Inside a grapple jaw, two equal ears pass the cylinder's force into the jaw's cross tube. Design the ear.

Datum: the jaw's pivot axis, x outward, y up.

- Pivot pin: 30 mm, at the datum.
- Cylinder rod's pin: 35 mm, at (-18, 75); its M10 retaining screw at (21, 62).
- Link's pin: 35 mm, at (4, -74); its M10 retaining screw at (-37, -69).
- Cross tube: 80 mm round, at (89, -3). The ear is fixed to it before the jaw's side plates go on, so the tube's ends are free.
- Along the pins there is 15 mm of room, between the rod's eye and the frame's pivot boss. Neither may rub hard.
- Load on each ear: 58 kN at the rod's pin and up to 70 kN at the link's pin.
- Dirt and water reach it.
- Two per grapple, 1,200 a year.

Three pins and a tube lie in one plane, so a single flat plate joins them. With 15 mm of room, 12 mm of thickness leaves 3 mm of play in all.

The link's eye decides the steel. A 30 mm radius round a 35 mm bore leaves 12.5 mm on each side: 70,000 / (2 x 12.5 x 12) = 233 MPa before any stress peak at the bore. That is too near the yield of S355, so the plate is wear steel, welded with preheat.

At the tube the ear is a closed ring, 9.8 mm wide, with a hole of 80.4 mm. It slides on from the tube's free end and can be welded all the way round, which spreads the jaw's torque better than a weld on half the tube.

The outline runs tangent to circles round the pins, with a small lobe for the link pin's screw and a hollow between rod eye and ring. It is laser-cut and tumbled; the three bores are reamed in line after welding.

The part in FreeCAD (millimetres):

```python
"""Inner ear."""

import math
import FreeCAD as App
import Part
from FreeCAD import Vector

CUT_PLAY = 0.4  # of a piece in the laser-cut hole that it is welded into
LEAD = 0.5  # lead-in of a bored hole
PIN_D = 30
RAM_PIN_D = 35
TUBE_D = 80
INNER_TUBE = (89, -3)
INNER_RAM = (-18, 75)
INNER_LINK = (4, -74)  # the link's lower pin
EAR_T = 12
EAR_R = 30
INNER_HEEL = (*INNER_TUBE, 50)
INNER_HOLLOW = (88, 109, -60)  # blends the inner ear's back into its ring, behind the jaw plate
FLAG_REACH = 41
INNER_RAM_FLAG = -18
LINK_FLAG = 173
SCREW_D = 10


def polar(r, degrees, about=(0, 0)):
    return about[0] + r * math.cos(math.radians(degrees)), about[1] + r * math.sin(math.radians(degrees))


def belt(circles):
    """The face inside a belt laid anticlockwise round circles (x, y, radius); a negative radius presses in from outside."""
    leaves = []
    for (x0, y0, r0), (x1, y1, r1) in zip(circles, circles[1:] + circles[:1]):
        leaves.append(math.degrees(math.atan2(y1 - y0, x1 - x0) - math.acos((r0 - r1) / math.hypot(x1 - x0, y1 - y0))))
    edges = []
    for k, (x, y, r) in enumerate(circles):
        a, b, (nx, ny, nr) = leaves[k - 1], leaves[k], circles[(k + 1) % len(circles)]
        sweep = (b - a) % 360 if r > 0 else -((a - b) % 360)
        start, middle, end = (Vector(*polar(r, a + sweep * f, (x, y)), 0) for f in (0, 0.5, 1))
        edges.append(Part.Arc(start, middle, end).toShape())
        edges.append(Part.LineSegment(end, Vector(*polar(nr, b, (nx, ny)), 0)).toShape())
    return Part.Face(Part.Wire(edges))


def bored(x, y, d, t):
    """The room of a bore through a plate, with a lead-in on both faces."""
    r = d / 2
    bottom = Part.makeCone(r + LEAD, r, LEAD, Vector(x, y, 0))
    middle = Part.makeCylinder(r, t - 2 * LEAD, Vector(x, y, LEAD))
    top = Part.makeCone(r, r + LEAD, LEAD, Vector(x, y, t - LEAD))
    return bottom.fuse(middle).fuse(top)


def plate(face, t, bores=(), holes=()):
    """A laser-cut plate with bored holes and plain or tapped ones, each (x, y, diameter)."""
    piece = face.extrude(Vector(0, 0, t))
    for x, y, d in bores:
        piece = piece.cut(bored(x, y, d, t))
    for x, y, d in holes:
        piece = piece.cut(Part.makeCylinder(d / 2, t, Vector(x, y, 0)))
    return piece


def flag_screw(pin, degrees):
    return (*polar(FLAG_REACH, degrees, pin), SCREW_D)


PIVOT_BORE = (0, 0, PIN_D)
INNER_EAR_HOLES = [PIVOT_BORE, (*INNER_RAM, RAM_PIN_D), (*INNER_LINK, RAM_PIN_D)], [flag_screw(INNER_RAM, INNER_RAM_FLAG), flag_screw(INNER_LINK, LINK_FLAG)]


def ring_ear_face(tube, lobes):
    """An inner ear goes round the tube and is welded all round"""
    circle = Part.Circle(Vector(*tube, 0), Vector(0, 0, 1), (TUBE_D + CUT_PLAY) / 2)
    return belt(lobes).cut(Part.Face(Part.Wire(circle.toShape()))).Faces[0]


INNER_LOBES = [INNER_HEEL, INNER_HOLLOW, (*INNER_RAM, EAR_R), (*polar(FLAG_REACH, LINK_FLAG, INNER_LINK), 15), (*INNER_LINK, EAR_R)]

result = plate(ring_ear_face(INNER_TUBE, INNER_LOBES), EAR_T, *INNER_EAR_HOLES)
Part.show(result)
```
